- Push key on a motor drive's keypad. It stays usable while a door covers the other keys.
- All depths are from the front face of the keypad carrier, on the key's axis.
- Carrier: 2 thick, with a 12 round hole. The key goes in from behind and must not come out at the front.
- Door: 12.1 round hole, front face 4.7 ahead of the datum. The key should end level with it.
- Switch: plunger 3.5 across, its top 3.7 behind the datum. It yields 0.25 at 2.5 N and returns the key. The switch body is 6 x 6, its top 4.5 behind the datum, on a board 8 behind.
- Pressed by a finger, often off centre; cabinet air -10 to 50 °C with some dust.
- 20,000 a year.

A finger's push has to cross 8.4 from the door's face to the switch, with only 0.25 of travel. The key is a small hollow cap with a central stem, injection moulded in PC-ABS.

- **Cap:** 11.6 across, which leaves 0.2 all round in the carrier. It tapers slightly, so the door has 0.3. It ends level with the door's face, and its edge is rounded to 0.6.
- **Stem:** a cross 2.4 across, of two ribs 0.9 thick at the root, its tip 3.7 behind the carrier's face. It just meets the plunger, so none of the stroke is lost.
- **Flange:** 13.6 across behind a 12 hole, so it laps 0.8 all round and keeps the key in. It rests 0.4 behind the carrier, so the carrier doesn't press the key back and hold its switch down.
- **Hollow inside:** the skirt is 1.2 thick and the crown 1.5. A solid plug of this width would sink at the visible face. A round stem would still do so a little: at 2.4 it would be 1.6 times as thick as the crown it stands on, and leave a mark in the middle of that face. The ribs of the cross are 0.6 times as thick as the crown, the usual limit. Where they cross they measure 1.3 from corner to corner, 0.85 times the crown: less than the round stem, but over that limit, so a faint mark may remain in the middle of the face. Their root has no radius, which would thicken it again.

The model, in CadQuery:

```python
"""Escape key."""

import cadquery as cq

PLAY = 0.2
SMALL_R = 0.5
DOOR_FACE = 4.7
ESCAPE_D = 11.6
KEY_R = 0.6
KEY_FLANGE = (-3.4, -2.4)
KEY_STEM, KEY_WALL, KEY_CROWN, KEY_BRIM, TAPER = 2.4, 1.2, 1.5, 1, 0.1
KEY_RIB = 0.9  # 0.6 of the crown, against sink marks
KEYBOARD_W = -8
SWITCH_H = 4.3

diameter = ESCAPE_D
top = DOOR_FACE

radius, (foot, flange), tip, under = diameter / 2, KEY_FLANGE, KEYBOARD_W + SWITCH_H, top - KEY_CROWN
bore = diameter / 2 - KEY_WALL

# one of the two ribs that cross to make the stem
rib = (
    cq.Workplane("XY", origin=(0, 0, tip))
    .rect(KEY_STEM - 2 * TAPER, KEY_RIB - 2 * TAPER)
    .workplane(offset=under - tip)
    .rect(KEY_STEM, KEY_RIB)
    .loft(ruled=True)
)

result = (
    cq.Workplane("XZ")
    .polyline([
        (0, under),
        (bore - TAPER, under),
        (bore, foot),
        (radius + KEY_BRIM, foot),
        (radius + KEY_BRIM, flange),
        (radius, flange),
        (radius - TAPER, top),
        (0, top),
    ])
    .close()
    .revolve(360, (0, 0, 0), (0, 1, 0))
    .faces(">Z").edges().fillet(KEY_R)
    .edges("%CIRCLE")
    .filter(lambda e: abs(e.Center().z - under) < PLAY / 2)
    .fillet(SMALL_R)
    .union(rib)
    .union(rib.rotate((0, 0, 0), (0, 0, 1), 90))
)
```
